This is a smooth cover for the lower back of a toy robot built from stud blocks. It hides two studs that point backward.

Datum: the block's rear face, midway between the two studs; x across, z away from the face.

- The studs stand at x = ±8 mm, 10 mm across and 4 mm high, straight for their first 2.8 mm.
- In other builds the same tile must cover any row of four such studs at 16 mm pitch.
- A tail plate overhangs it, 16 mm above the studs' axis. Nothing limits it to the rear.
- It sees only fingers: pressed on, prised off, and touched on every outer edge by children of three and over.

100,000 are needed a year.

Since it must cover a row of four studs, the tile is 63.8 x 15.8 mm with four sockets, though only the middle two are used here.

Its height follows from the stud. The room inside is 4.2 mm deep, which clears a 4 mm stud by 0.2 mm, and a 1.2 mm top closes it: 5.4 mm in all. The side walls are 1.5 mm.

Ribs on the long walls grip each stud with 0.07 mm interference over its straight part. Tubes between the sockets only guide. The outer edge is rounded to 1 mm for small fingers.

ABS suits the springing ribs and a polished, self-coloured face. The tile has no undercut, so a two-part mould is enough, gated on the long side that looks down in the robot.

CAD program (build123d, mm):

```python
"""Back tile."""

import math
from functools import cache
from build123d import *

PITCH = 16
GAP = 0.2  # between neighbouring blocks
CORNER = (PITCH - GAP) / 2
WALL = 1.5
THIN = 1.2  # top wall
SOFT_EDGE = 1  # radius of the outer edge round the top
DRAFT = 0.5
LEAN = math.tan(math.radians(DRAFT))
STUD_D = 10
TIGHT = 0.07  # interference on a stud's diameter; the moulds hold gripping faces to 0.02
EASE = 0.02  # play on a stud's diameter at the tubes and in a block's round ends, which are too stiff to press
GRIP = (STUD_D - TIGHT) / 2
GUIDE = (STUD_D + EASE) / 2
RIB = 1.1  # ribs, webs and tubes under a block
LEAD_IN = 0.3
LAND = 2.8
TILE_H = 5.4


def cells(nx, ny):
    return [((i - (nx - 1) / 2) * PITCH, (j - (ny - 1) / 2) * PITCH) for i in range(nx) for j in range(ny)]


def outline(nx, ny, inset=0):
    """The plan of a block of nx by ny studs."""
    w, d = (n * PITCH - GAP - 2 * inset for n in (nx, ny))
    with BuildSketch() as plan:
        if nx == ny == 1:
            Circle(w / 2)
        elif min(nx, ny) == 1:
            SlotOverall(max(w, d), min(w, d), rotation=0 if nx > ny else 90)
        else:
            RectangleRounded(w, d, CORNER - inset)
    return plan.sketch


@cache
def prism(nx, ny, height, inset=0, edge=0, taper=DRAFT):
    """A block's plan drawn up with draft: its outside or, inset, its room."""
    with BuildPart() as body:
        extrude(outline(nx, ny, inset), height, taper=taper)
        if edge:
            fillet(body.edges().group_by(Axis.Z)[-1], edge)
    return body.part


@cache
def grip_rib(depth, grip=GRIP):
    """A rib from the wall to a stud at the origin, hollowed to bear on its whole width: a lead-in, a straight land, then draft."""
    with BuildPart() as rib:
        add(web(grip - GAP, CORNER, 0, depth))
        with BuildSketch(Plane.YZ):
            Polygon((0, 0), (grip + LEAD_IN, 0), (grip, LEAD_IN), (grip, LAND), (grip - (depth - LAND) * LEAN, depth), (0, depth), align=None)
        revolve(axis=Axis.Z, mode=Mode.SUBTRACT)
    return rib.part


@cache
def grip_tube(outer, inner, depth):
    """A tube that guides the studs around it, or grips one in its bore if that is wide enough, at its stated size halfway up their land."""
    flank = [(-LEAD_IN / 3, 0), *[((z - LAND / 2) * LEAN, z) for z in (LEAD_IN, depth)]]
    with BuildPart() as tube:
        with BuildSketch(Plane.XZ):
            Polygon(*[(outer + r, z) for r, z in flank], *[(inner - r, z) for r, z in reversed(flank)], align=None)
        revolve(axis=Axis.Z)
    return tube.part


@cache
def web(start, end, low, high):
    """A thin rib along x that thickens upward."""
    with BuildPart() as rib:
        for z in (low, high):
            with BuildSketch(Plane.XY.offset(z)):
                with Locations(((start + end) / 2, 0)):
                    Rectangle(end - start + 2 * (z - low) * LEAN, RIB + 2 * (z - low) * LEAN)
        loft(ruled=True)
    return rib.part


def socketed(room, places, tubes=True):
    """The room under a block, less what holds a stud at each place: ribs on the walls grip it, and the ribs in round ends and the tubes between the studs guide it."""
    depth, half = room.bounding_box().max.Z + 1, PITCH / 2
    ways = {0: (PITCH, 0), 90: (0, PITCH), 180: (-PITCH, 0), 270: (0, -PITCH)}
    ribs = {GRIP: [], GUIDE: []}
    for x, y in places:
        walls = [turn for turn, (dx, dy) in ways.items() if (x + dx, y + dy) not in places]
        ends = (0, 180) if {90, 270} <= set(walls) else (90, 270) if {0, 180} <= set(walls) else ()
        for turn in walls:
            ribs[GUIDE if turn in ends else GRIP].append(Location((x, y, 0), (0, 0, turn)))
    fours = [(x + half, y + half) for x, y in places if {(x + PITCH, y), (x, y + PITCH), (x + PITCH, y + PITCH)} <= set(places)]
    pairs = [Location((x + dx / 2, y + dy / 2, 0), (0, 0, turn + 90)) for x, y in places for turn, (dx, dy) in ways.items() if turn < 180 and (x + dx, y + dy) in places]
    with BuildPart() as under:
        add(room)
        for radius, spots in ribs.items():
            if spots:
                with Locations(spots):
                    add(grip_rib(depth, radius), mode=Mode.SUBTRACT)
        if fours and tubes:
            with Locations(fours):
                add(grip_tube(half * math.sqrt(2) - GUIDE, GRIP, depth), mode=Mode.SUBTRACT)
        elif pairs and tubes:
            with Locations(pairs):
                add(grip_tube(half - GUIDE, half - GUIDE - RIB, depth), mode=Mode.SUBTRACT)
                add(web(half - GUIDE - RIB / 2, CORNER, RIB, depth), mode=Mode.SUBTRACT)
    return under.part


@cache
def make_back_tile():
    """1 x 4 without studs."""
    with BuildPart() as tile:
        add(prism(4, 1, TILE_H, edge=SOFT_EDGE))
        add(socketed(prism(4, 1, TILE_H - THIN, WALL), cells(4, 1)), mode=Mode.SUBTRACT)
    return tile.part


result = make_back_tile()
```
